We need the lift-off cover for a bench instrument, 1,000 a year. It closes top and both sides between two cast end frames, keeps dust out and helps shed 16 W to still air.

Heights are from the mounting face, lengths from mid-body. The frames' outline is 142 mm wide at height 29 and 118 mm at height 118; stay inside it, screw heads included. Their inner faces stand at ±205 mm at height 29 and lean outward 2° going up. A step on each frame, 4.4 mm inside the outline, reaches in to ±200 mm at height 29 and leans alike. Between them the floor's rim is at height 29, and a deck edge, raised 1.5 mm above it, runs 66.6 mm either side of centre.

Four posts with M4 threads end at height 114.2, at 46 mm either side and ±185 mm along. A safety plunger presses up on the inside at the same height, 49.3 mm off centre; it cuts the laser's 10 kV supply when the cover comes off. Shipping shock is 15 g. Users wipe it with alcohol.

A single sheet with two bends does the job: 5052-H32, 1.5 mm, laser cut, bent and powder coated. 5052 takes the 2.5 mm inside radius without cracking.

The top rests on the posts at 114.2 mm, so its outer face lies at 115.7 mm, 2.3 mm below the frames. M4 button heads, 2.2 mm high, therefore end 0.1 mm under the frames' top, before paint. The skirts lean 7.7° to follow the outline and stop 0.6 mm above the rim at their outer corner, 0.4 mm at the inner one. The deck edge, about 0.6 mm inside them, keeps them in line.

Both ends are cut at the frames' 2° slope, which leaves an even 1.2 mm gap. They lap the steps by 3.8 mm, so there is no straight way in for dust. The four holes are 5 mm, because the tops of tall posts wander more than their threads. At 15 g the cover's 0.47 kg pulls 70 N, or 17 N a screw.

Coated all over, the cover would have no sure electrical contact with the posts, and a damaged 10 kV lead could make it live. The underside is therefore masked for coating, 12 mm across round each hole, so that the screws clamp bare metal to the posts and bond the cover to the base.

The model, in FreeCAD:

```python
"""Cover."""

from math import atan, cos, radians, sin, tan
import FreeCAD as App
import Part
from FreeCAD import Vector

LOOSE_M4 = 5
LENGTH, WIDTH, HEIGHT, TOP_WIDTH = 435, 142, 118, 118
END, SIDE = LENGTH / 2, WIDTH / 2
RIM = 29
DRAFT = 2
FRAME_DEPTH = 12.5
LEAN = atan((WIDTH - TOP_WIDTH) / 2 / (HEIGHT - RIM))
POSTS = [(x, y) for x in (-46, 46) for y in (-185, 185)]
SHEET, COVER_SINK, COVER_R, COVER_GAP, END_GAP = 1.5, 2.3, 2.5, 0.6, 1.2


def arch(inset, bottom):
    """The end frame's outline, set in by so much."""
    top = HEIGHT - inset
    low, high = (SIDE - inset / cos(LEAN) - (z - RIM) * tan(LEAN) for z in (bottom, top))
    return [(low, bottom), (high, top), (-high, top), (-low, bottom)]


def cover_end(z):
    return END - FRAME_DEPTH - END_GAP + (z - RIM) * tan(radians(DRAFT))


# Its leather grain is in the powder coat and isn't drawn
outer = arch(COVER_SINK, RIM + COVER_GAP)
# The sheet's lower edges are square to its leaning sides
inner = arch(COVER_SINK + SHEET, RIM + COVER_GAP - SHEET * sin(LEAN))
points = [Vector(x, -END, z) for x, z in outer + inner[::-1]]
cover = Part.Face(Part.makePolygon(points + points[:1])).extrude(Vector(0, LENGTH, 0))

# The bends, inside and outside
for radius, z in ((COVER_R, HEIGHT - COVER_SINK - SHEET), (COVER_R + SHEET, HEIGHT - COVER_SINK)):
    bends = [e for e in cover.Edges if e.Length > LENGTH - 1 and abs(e.CenterOfMass.z - z) < 0.01]
    cover = cover.makeFillet(radius, bends)

points = [Vector(-SIDE, s * cover_end(z), z) for s, z in ((1, 0), (1, HEIGHT), (-1, HEIGHT), (-1, 0))]
cover = cover.common(Part.Face(Part.makePolygon(points + points[:1])).extrude(Vector(WIDTH, 0, 0)))

# The underside is masked 12 across round each hole: bare metal on the posts bonds the cover to the base
for x, y in POSTS:
    cover = cover.cut(Part.makeCylinder(LOOSE_M4 / 2, 10, Vector(x, y, HEIGHT - 10)))

result = cover
Part.show(result)
```
